- Joins a servomotor to a long drive shaft in line with it, inside a robot's forearm.
- All distances are from the motor's mounting face.
- Motor shaft: 19 mm, ending at 40 mm; key 6 × 6 × 22, from 16 to 38 mm.
- Drive shaft: 10 mm, starting at 42 mm; its first 16 mm has two flats, 7 mm apart.
- Both sit inside a hollow pulley that turns at another speed: bore 31 mm, from 5 to 57 mm.
- The motor is fitted last, from behind, when nobody can see the shaft's end. It must come off again without touching the shaft.
- 3 Nm rated, 6 Nm at peak, reversing.
- One per robot, 400 robots a year.

The joint is made blind and must pull apart, so it can't depend on a screw at the drive shaft's end. A slot of 7.08 × 10.08 mm takes the flats and slides on and off. Its mouth is a 12 mm funnel, which centres the shaft's end as the motor is pushed in. It can't turn the flats to the slot: if the motor stops some 12 mm short, the drive shaft is turned from its far end, by half a turn at most, until the slot slides on.

The body is C45 bar turned to 29 mm, 1 mm clear of the pulley all round, and leaves a 5 mm wall outside the motor's bore, 2.2 mm over the keyway. It runs from 12 to 56 mm: 28 mm on the motor shaft, covering the whole key, and 14 mm over the flats. Behind the funnel's taper about 11.5 mm bears fully; the flats are 7.1 mm wide, so 6 Nm gives 6 × 6,000/(11.5 × 7.1²) = 62 MPa at their edges.

The slot runs through into the motor's bore, so it can be cut from end to end. An M4 set screw opposite the key keeps the coupling on the motor.

The part in OpenSCAD (millimetres):

```openscad
// Coupling. Its motor end is at z = 0, 12 mm from the motor's mounting face; z runs toward the drive shaft.

$fn = 96;

WRIST_KEY_WIDE = 6;  // DIN 6885
WRIST_KEY_DEEP = 3.5;  // its seat in the shaft
LEAD = 0.5;
PLAY = 0.04;
WRIST_MOTOR_SHAFT = 19;  // FF115
WRIST_MOTOR_REACH = 40;
PLATE_THICK = 12;
INNER_SHAFT_D = 10;
COUPLING_D = 29;
COUPLING_LENGTH = 44;
TANG = 7;
TANG_FUNNEL = 12;
COUPLING_GRUB = 14;
COUPLING_SCREW = 4;
eps = 0.01;


// The set screw's thread, from outside the hub to its axis.
module tap_hub(size, z, reach) {
    translate([0, 0, z])
        rotate([0, -90, 0])
            cylinder(h = reach + 4, d = size);
}


// A flat, keyway or key on the +x side of the axis, from that radius outward.
module notch(radius, z0, z1, wide, out = 10) {
    translate([radius, -wide / 2, z0])
        cube([out, wide, z1 - z0]);
}


function keyway_reach(bore, wide, deep) = bore / 2 + wide - deep + 0.3;


// Through a hub, on its +x side.
module keyway(bore, wide, deep, z0, z1) {
    notch(0, z0 - eps, z1 + eps, wide + PLAY, out = keyway_reach(bore, wide, deep));
}


module coupling_blank() {
    bore = (WRIST_MOTOR_SHAFT + PLAY / 2) / 2;
    deep = WRIST_MOTOR_REACH - PLATE_THICK + 1;
    r = COUPLING_D / 2;
    rotate_extrude()
        polygon([
            [bore + LEAD, 0],
            [r - LEAD, 0],
            [r, LEAD],
            [r, COUPLING_LENGTH - LEAD],
            [r - LEAD, COUPLING_LENGTH],
            [TANG / 2, COUPLING_LENGTH],
            [TANG / 2, deep],
            [bore, deep],
            [bore, LEAD]
        ]);
}


module coupling() {
    difference() {
        coupling_blank();
        translate([0, 0, COUPLING_LENGTH - TANG_FUNNEL / 2])
            cylinder(h = TANG_FUNNEL / 2 + eps, r1 = 0, r2 = TANG_FUNNEL / 2 + eps);
        translate([0, 0, COUPLING_LENGTH / 2])
            cube([INNER_SHAFT_D + 2 * PLAY, TANG + 2 * PLAY, COUPLING_LENGTH + 2 * eps], center = true);
        keyway(WRIST_MOTOR_SHAFT, WRIST_KEY_WIDE, WRIST_KEY_DEEP, 0, COUPLING_LENGTH);
        tap_hub(COUPLING_SCREW, COUPLING_GRUB, COUPLING_D / 2);
    }
}


coupling();
```
